When a robot vacuum runs, its dust chamber is under suction of up to 3,300 Pa. Air leaking in round the chamber's lid is lost at the floor, so the lid needs a seal.

The lid is hinged at its front edge. It closes over a ledge in the container's top that runs along both sides and the back. Measured from the robot's centre, in mm: the side ledges lie between 42.0 and 45.6 left and right, starting 91.3 behind the centre; the back ledge lies between 131.4 and 135.4 behind it. With the lid latched, its flat underside stands 1.75 above the ledge. In the middle of the back, a keeper for the latch hangs from the lid. It is 10 wide, its front face lies 134.9 behind the centre, and it ends 0.25 above the ledge. The front is sealed by other means, and the hinge must stay free.

The lid is opened for every emptying, often with wet hands, and the chamber gets rinsed. One to a robot, 60,000 a year.

A moulded rubber lip would seal too, but a flat ledge with a constant gap needs no profile. A strip of closed-cell foam does it: it yields to a light latch and doesn't soak up water when the chamber is rinsed. It is die cut from sheet in one piece, so there are no joints at the corners to leak. A waterproof adhesive on its underside holds it on the ledge when the chamber is tipped out and rinsed.

The foam is 2.5 mm thick and is squeezed to 1.75, by 30%. That leaves enough to take up a slightly bowed lid.

The shape is a U, open toward the hinge. Its sides are 3.2 mm wide and its back 3.3. The inner edge is drawn 0.1 mm behind the ledge's edge, to keep foam out of the dust; the tolerance of the cut can still let a few tenths hang over, which the seal can spare. Outside there is 0.3 mm at the sides and 0.6 at the back, room for the foam to spread. At the latch's keeper, though, a straight edge would leave only 0.1, which is less than the tolerance of die-cut foam, so the closing lid could pinch the gasket there. The back's outer edge therefore has a notch 12 mm wide and 0.5 deep in the middle; that gives 0.6 there too, and leaves 2.8 mm of foam to seal. The legs start 91.5 mm behind the robot's centre, just behind the front end of the ledge.

The part in OpenSCAD (millimetres):

```openscad
// Lid gasket.

$fn = 96;

LID_HINGE = [89.6, 68];
LID_X = 45.2;
LID_END = 135;
LEDGE_X = 42;
LEDGE_Y = 131.4;

thickness = 2.5;

module rect(x0, x1, y0, y1, radius) {
    translate([x0 + radius, y0 + radius])
        offset(r = radius)
            square([x1 - x0 - 2 * radius, y1 - y0 - 2 * radius]);
}

module sketch() {
    difference() {
        rect(-LID_X - 0.1, LID_X + 0.1, LID_HINGE[0] + 1.9, LID_END - 0.2, 0.5);
        rect(-LEDGE_X - 0.1, LEDGE_X + 0.1, 80, LEDGE_Y + 0.1, 0.5);
        rect(-6, 6, LID_END - 0.7, LID_END + 1, 0.4);  // a notch clears the keeper of the lid's latch
    }
}

linear_extrude(height = thickness)
    sketch();
```
